- Job: closes the rear of a servo motor over its encoder, to IP65, and carries the encoder lead's outlet.
- Datum: the rear bracket's back face and the motor axis, y up.
- Bracket: a neck 49.56 across and 3 high, with a 1 mm O-ring in a groove 48 across; M3 threads at (-16.3, 26.5), repeated every 90°. Other screw heads, 5.5 across, rise 1.3 at (16.3, 26.5), repeated likewise.
- Encoder inside: 41 across, wires up to 13 high.
- Outlet: plate 12.4 x 21.2 on a flat at y = 31.5, centred at x = 16.2 and 8.4 behind the datum, turned 16°; four M2 screws at 8 x 16.6, entering 3.5. Under it sits a socket 6.25 x 9.25 x 5 with a wire guide 9 long.
- A straight 4 mm hex key must pass at (24.75, 24.75).
- Lead pull 80 N. Quantity: 50,000 a year.

The cap is a thin shell with a side boss, so I die cast it in A380. A slide forms the socket's well from above. Only the joint face, the sealing bore, the outlet's flat and the holes are machined, and the outside is coated black.

The sealing bore is 49.6. Over the 48 mm groove that leaves 0.8 mm for the 1 mm O-ring, a squeeze of a fifth, and a tapered mouth lets the ring in uncut.

A square plate 7 mm thick takes the four M3 screws and has pockets for the neighbouring screw heads. All four pockets are 2 mm deep throughout, which clears the heads by 0.7 mm, and the one at (16.3, 26.5) cuts into the outlet's pedestal. Left whole, the pedestal would fill part of that pocket and leave 1.2 mm at the head's edge, where the head rises 1.3. Only the rounding of a pan head would clear it, by about 0.15 mm, and casting tolerance could use that up and hold the joint open. The cut takes up to 0.9 mm off the front edge of the outlet's flat, and leaves over 2.5 mm of it in front of the socket's well. Behind the plate the cap shrinks to a 47 mm dome with 2 mm walls, which clears the encoder board all round.

The outlet's pedestal has to overhang a corner flute. Its underside is cut back to 27.3 mm above the axis. The key's corners reach 27.1, so it passes. The M2 threads are 4.4 deep, except the two over the flute, which run right through about 4 mm of metal.

CAD program (CadQuery, mm):

```python
"""Encoder cap. Z runs rearward along the motor axis, with Y up; the bracket's back face is at Z = 78.5."""

import math
import cadquery as cq

SIDE, FLAT, EDGE_R = 60, 39, 1.2
FLUTE_R = 5.25
BRACKET_REAR = 78.5
CAP_PLATE = 85.5
LENGTH = 95.5
DOME_D = 47
TIE = (16.3, 26.5)  # body screws stand in one pinwheel, cap screws in the other
TIE_RECESS_R = 3.2
TIE_ROOM = 80.5
M3_CLEAR = 3.4
STOCK, DRAFT, CORE_DRAFT, ROOT_R = 0.5, 1.5, 3.5, 0.8
LEAD_IN = 0.4
CAP_BORE = 49.6
CAP_WALL, CAP_SEAT = 2, 3.3
SIGNAL = dict(plate=(12.4, 21.2), screws=(8, 16.6))
SIGNAL_AT, SIGNAL_ANGLE, PEDESTAL_TOP = (86.9, 16.2), 16, 31.5
PEDESTAL_SIDE, PEDESTAL_UNDER, PEDESTAL_FOOT = 22.2, 27.3, 21.5  # a straight 4 mm key passes along the flute to its mounting screw
PLATE_R = 2.2
WELL, WELL_DEPTH, WELL_DRAFT = (6.4, 9.4), 5, 4.2
WAY = (5.4, 5.6)
WAY_AT = (0.5, -1.4)
WAY_DEPTH = 14
WAY_DRAFT = 2.6
OUTLET_THREAD = 4.4
OUTLET_DRILL = 5.6


def pinwheel(x, y):
    """The point and its three quarter turns about the axis."""
    return [(x, y), (-y, x), (-x, -y), (y, -x)]


TIES = pinwheel(*TIE)
CAP_SCREWS = [(-x, y) for x, y in TIES]
SIN, COS = math.sin(math.radians(SIGNAL_ANGLE)), math.cos(math.radians(SIGNAL_ANGLE))
PEDESTAL = cq.Plane(origin=(SIGNAL_AT[1], PEDESTAL_TOP, SIGNAL_AT[0]), xDir=(-SIN, 0, COS), normal=(0, 1, 0))


def lean(height, angle=DRAFT):
    return height * math.tan(math.radians(angle))


def turned(*points):
    """A solid of revolution about Z through points (radius, z)."""
    return cq.Workplane("XZ").polyline(points).close().revolve(360, (0, 0, 0), (0, 1, 0))


def tapped(size, core, thread, drilled):
    """A blind tapped hole down from z = 0, with the drill's point."""
    return turned((0, 0), (size / 2, 0), (size / 2, -thread), (core / 2, -thread), (core / 2, -drilled), (0, -drilled - lean(core / 2, 20)))


def circles(part, *spots):
    """The part's round edges at these (radius, z)."""
    return part.edges("%CIRCLE").filter(lambda e: any(math.dist((e.radius(), e.Center().z), spot) < 0.05 for spot in spots))


def body_section():
    return (
        cq.Sketch()
        .rect(SIDE, SIDE)
        .rarray(SIDE, SIDE, 2, 2)
        .rect(SIDE - FLAT, SIDE - FLAT, mode="s")
        .reset()
        .vertices(cq.selectors.BoxSelector((-FLAT / 2 - 1, -FLAT / 2 - 1, -1), (FLAT / 2 + 1, FLAT / 2 + 1, 1)))
        .fillet(FLUTE_R)
        .reset()
        .vertices(">X or <X or >Y or <Y")
        .fillet(EDGE_R)
        .reset()
    )


def head_rooms():
    """Room in the cap's face for the body screws' heads."""
    size = 24
    shift = size / 2 - TIE_RECESS_R
    notch = cq.Sketch().rect(size, size).vertices().fillet(TIE_RECESS_R).reset()
    return (
        cq.Workplane("XY", origin=(0, 0, BRACKET_REAR - STOCK))
        .pushPoints(pinwheel(TIE[0] + shift, TIE[1] + shift))
        .placeSketch(notch)
        .extrude(TIE_ROOM - BRACKET_REAR + STOCK, taper=CORE_DRAFT)
    )


def pocket(size, radius, at, top, floor, draft):
    """A rounded pocket in the pedestal that narrows from top to floor."""
    inset = lean(top - floor, draft)
    wide = cq.Sketch().rect(*size).vertices().fillet(radius).reset()
    narrow = cq.Sketch().rect(size[0] - 2 * inset, size[1] - 2 * inset).vertices().fillet(radius - inset).reset()
    return (
        cq.Workplane(PEDESTAL)
        .placeSketch(wide.moved(cq.Location((at[0], at[1], top))), narrow.moved(cq.Location((at[0], at[1], floor))))
        .loft(ruled=True)
    )


def socket_well():
    """The encoder socket's well in the cap, and the way down for its wires"""
    well = pocket(WELL, 1.2, (WAY_AT[0], 0), STOCK, -WELL_DEPTH, WELL_DRAFT)
    way = pocket(WAY, 1.5, WAY_AT, -WELL_DEPTH, -WELL_DEPTH - WAY_DEPTH, WAY_DRAFT)
    return well.union(way)


def cap_room():
    face, room, seat, deep = BRACKET_REAR - STOCK, DOME_D / 2 - CAP_WALL, CAP_BORE / 2 - 0.3, BRACKET_REAR + CAP_SEAT
    core = turned((0, face), (seat, face), (seat - 0.3, deep), (room + 0.1, deep + 1.5), (room - 0.4, LENGTH - CAP_WALL), (0, LENGTH - CAP_WALL))
    return circles(core, (seat - 0.3, deep), (room - 0.4, LENGTH - CAP_WALL)).fillet(ROOT_R)


PEDESTAL_LEFT = SIGNAL_AT[1] - (SIGNAL["plate"][1] / 2 - PLATE_R) * COS - (SIGNAL["plate"][0] / 2 - PLATE_R) * SIN - PLATE_R


def pedestal_reach():
    """The pedestal seen from behind: it overhangs the flute, and leaves the middle of it free"""
    face, flank, left = BRACKET_REAR - STOCK, FLAT / 2 - 0.2, PEDESTAL_LEFT - 0.2
    outline = (
        cq.Sketch()
        .polygon([(left, 15), (15, 12), (flank, 10), (flank, PEDESTAL_FOOT), (PEDESTAL_SIDE, PEDESTAL_FOOT + PEDESTAL_SIDE - flank), (PEDESTAL_SIDE, PEDESTAL_UNDER),
                  (SIDE, PEDESTAL_UNDER), (SIDE, SIDE), (left, SIDE), (left, 15)])
        .vertices(cq.selectors.BoxSelector((flank - 0.1, PEDESTAL_FOOT - 0.1, -1), (SIDE / 2, SIDE / 2, 1)))
        .fillet(ROOT_R)
        .reset()
    )
    return cq.Workplane("XY", origin=(0, 0, face)).placeSketch(outline).extrude(LENGTH - face + 1, taper=DRAFT)


def cap_casting():
    face, dome = BRACKET_REAR - STOCK, DOME_D / 2
    dome_top = dome - lean(LENGTH - CAP_PLATE)
    lee = cq.Workplane("XY", origin=(PEDESTAL_LEFT, 0, CAP_PLATE - 1)).box(4, SIDE / 2 - 0.5, 3.6, centered=False)
    pedestal = (
        cq.Workplane(PEDESTAL)
        .workplane(offset=STOCK)
        .rect(*SIGNAL["plate"])
        .extrude(-PEDESTAL_TOP)
        .edges("|Y")
        .fillet(PLATE_R)
        .union(lee)  # fills the lee of the slanted side
        .intersect(pedestal_reach())
    )
    casting = (
        cq.Workplane("XY", origin=(0, 0, face))
        .placeSketch(body_section())
        .extrude(CAP_PLATE - face, taper=DRAFT + 0.3)
        .union(turned((0, CAP_PLATE), (dome, CAP_PLATE), (dome_top, LENGTH), (0, LENGTH)))
    )
    casting = circles(casting, (dome_top, LENGTH), (dome, CAP_PLATE)).fillet(ROOT_R)
    return (
        casting.union(pedestal)
        .cut(head_rooms())  # after the pedestal, which would fill part of one
        .cut(cap_room())
        .cut(socket_well())
    )


deep = BRACKET_REAR + CAP_SEAT
machined = cq.Workplane("XY", origin=(0, PEDESTAL_TOP - 2 * SIDE, BRACKET_REAR)).box(2 * SIDE, 2 * SIDE, SIDE, centered=(True, False, False))
bore = turned((0, BRACKET_REAR), (CAP_BORE / 2 + LEAD_IN, BRACKET_REAR), (CAP_BORE / 2, BRACKET_REAR + 0.7), (CAP_BORE / 2, deep), (0, deep))
screw_holes = (
    cq.Workplane("XY", origin=(0, 0, BRACKET_REAR))
    .pushPoints(CAP_SCREWS)
    .circle(M3_CLEAR / 2)
    .extrude(CAP_PLATE - BRACKET_REAR)
)
outlet_hole = tapped(2, 1.6, OUTLET_THREAD, OUTLET_DRILL).val()
outlet_holes = (
    cq.Workplane(PEDESTAL)
    .rarray(*SIGNAL["screws"], 2, 2)
    .eachpoint(lambda loc: outlet_hole.moved(loc), useLocalCoordinates=True)
)

cap = cap_casting().intersect(machined).cut(bore).cut(screw_holes).cut(outlet_holes)

result = cap
```
